Two of these jaws a year draw a satellite's adapter ring against the palm of a spacecraft gripper. From the centre of the palm: the ring's flange lies on the palm, 16 mm to each side, with a 4 mm lip and an underside that slopes down inward at 15°; the jaw turns on a 6 mm pin 32 mm out and 18 mm up, in a slot 10.3 mm wide, and is moved by a 4 mm pin 14 mm out and 18 mm up, which rises with 1 kN to close and drops 6 mm to open. Open or shut, the jaw stays within 48 mm of the gripper's axis, and it works unlubricated in vacuum.

A straight pull has to become a hook that moves in and up, so the jaw is a bell crank. It is 10 mm thick, milled from 420 stainless and then hardened, because pins and ring rub on it dry.

The hook's face has the ring's 15° slope and reaches 4 mm under the flange. The levers are 18 mm at the moving pin and about 23 mm at the hook, so 1 kN lifts the flange with 0.75 kN. When the pin drops 6 mm the jaw turns 18°, and its tip clears the flange's edge by 4 mm.

The moving pin runs in an open fork. It travels straight while the jaw turns, so its distance from the pivot grows by 1 mm.

The highest stress, about 100 MPa, is at the root of the fork; the arm above the hook sees nearly 80. Hardened steel takes both easily. The inner corners by the hook have 1.6 mm radii, so that they don't crack in the quench.

CAD program (OpenSCAD, mm):

```openscad
// Gripper jaw. A bell crank: the moving pin runs in its fork, and its hook draws the ring's flange onto the palm.
// It is drawn flat: x runs out from the palm's centre, y up from the palm, and z through the jaw's thickness.

$fn = 96;
eps = 0.01;

RAIL_WIDE = 32;
RAIL_LIP = 4;
RAIL_SLOPE = 15;
JAW_T = 10;
JAW_PIVOT = [32, 18];
JAW_PIN = [14, 18];

// Height of the sloping underside of the ring's flange; the palm is at 0.
function rail_under(x) = -RAIL_LIP - (RAIL_WIDE / 2 - x) * tan(RAIL_SLOPE);

px = JAW_PIVOT[0];
pz = JAW_PIVOT[1];
nx = JAW_PIN[0];
edge = RAIL_WIDE / 2 + 1.5;
tip = RAIL_WIDE / 2 - 4;

module outline() {
    offset(r = -1.6) offset(delta = 1.6)  // no notch for the quench
        polygon([
            [nx - 3.5, pz + 5.5], [nx - 3.5, pz - 5.5],
            [edge + 6, pz - 7], [edge + 6, 4],
            [edge, 0], [edge, rail_under(edge)],
            [tip, rail_under(tip)], [tip, rail_under(tip) - 5],
            [edge + 9, -14], [px + 7, pz - 4],
            [px + 7, pz + 7], [px - 6, pz + 7]
        ]);
}

module slot(length, d) {
    hull()
        for (x = [-length / 2, length / 2])
            translate([x, 0]) circle(d = d);
}

difference() {
    linear_extrude(JAW_T) outline();
    translate([px, pz, -eps])
        cylinder(d = 6.1, h = JAW_T + 2 * eps);
    translate([nx - 3, pz, -eps])
        linear_extrude(JAW_T + 2 * eps) slot(7, 4.2);
}
```
